Under a mower's deck, a wall surrounds the spinning blades. It stops stones and guides the clippings to the rear. This part is one side of that wall, beginning dead ahead of the cutter, where it meets its partner.

- The blade tips sweep a circle of 508 mm at 3,200 rpm.
- The cutting edges run 72 mm below the deck's flat underside.
- At the lowest setting the edges are 20 mm above the ground.
- The deck's side edge is 266 mm from the cutter's axis.
- Clippings leave at the rear through an opening at least 200 mm wide between the two sides.
- Behind that opening a 4 mm rubber flap hangs from the deck's rear lip, to 7 mm below the cutting edges.
- Thrown stones, wet grass and knocks from stumps.
- Two per machine, 2,000 a year.

The wall follows the blade circle, so grass is carried round and has no corner to pack into. Its inner radius is 262 mm, 8 mm outside the tips. With 3 mm of S235 the outside comes to 265 mm, just within the deck's edge.

It is 77 mm high and reaches 5 mm below the cutting edges, so a stone flung level from the edge meets steel, except at the rear opening. There only the rubber flap stands in its way, and a stone flung sideways misses even that: it passes ahead of the flap and, at middling cutting heights, can fly out between the track's wheels. So nobody may stand behind or beside the mower while the blades turn. At the lowest cut the wall still clears the ground by 15 mm.

Each side wraps 150 degrees from dead ahead and ends in a 15 mm straight. Between the two ends about 236 mm stays open for the clippings. The blank is a plain laser-cut strip about 705 mm long, rolled to the radius, which needs no die. It has no holes or flanges, so the same piece turned over serves the other side. It is welded to the deck along its top edge.

The model, in CadQuery:

```python
"""Skirt. Half of the wall round the cutter, from dead ahead to the rear discharge; the origin is on the cutter's axis at half the wall's height, 38.5 below the deck's underside, and -x is dead ahead."""

from math import cos, radians, sin
import cadquery as cq

PLATE = 3
CUT_D = 508
SKIRT_R, SKIRT_H, SKIRT_WRAP = CUT_D / 2 + 8 + PLATE, 77, 150  # reaches 5 below the blades


def on_arc(radius, angle):
    """The point at an angle round the cutter's axis, clockwise from dead ahead."""
    return -radius * cos(angle), radius * sin(angle)


wrap = radians(SKIRT_WRAP)
inner_r = SKIRT_R - PLATE

result = (
    cq.Workplane("XY")
    .moveTo(-SKIRT_R, 0)
    .threePointArc(on_arc(SKIRT_R, wrap / 2), on_arc(SKIRT_R, wrap))
    .line(15 * sin(wrap), 15 * cos(wrap))
    .line(PLATE * cos(wrap), -PLATE * sin(wrap))
    .lineTo(*on_arc(inner_r, wrap))
    .threePointArc(on_arc(inner_r, wrap / 2), (-inner_r, 0))
    .close()
    .extrude(SKIRT_H / 2, both=True)
)
```
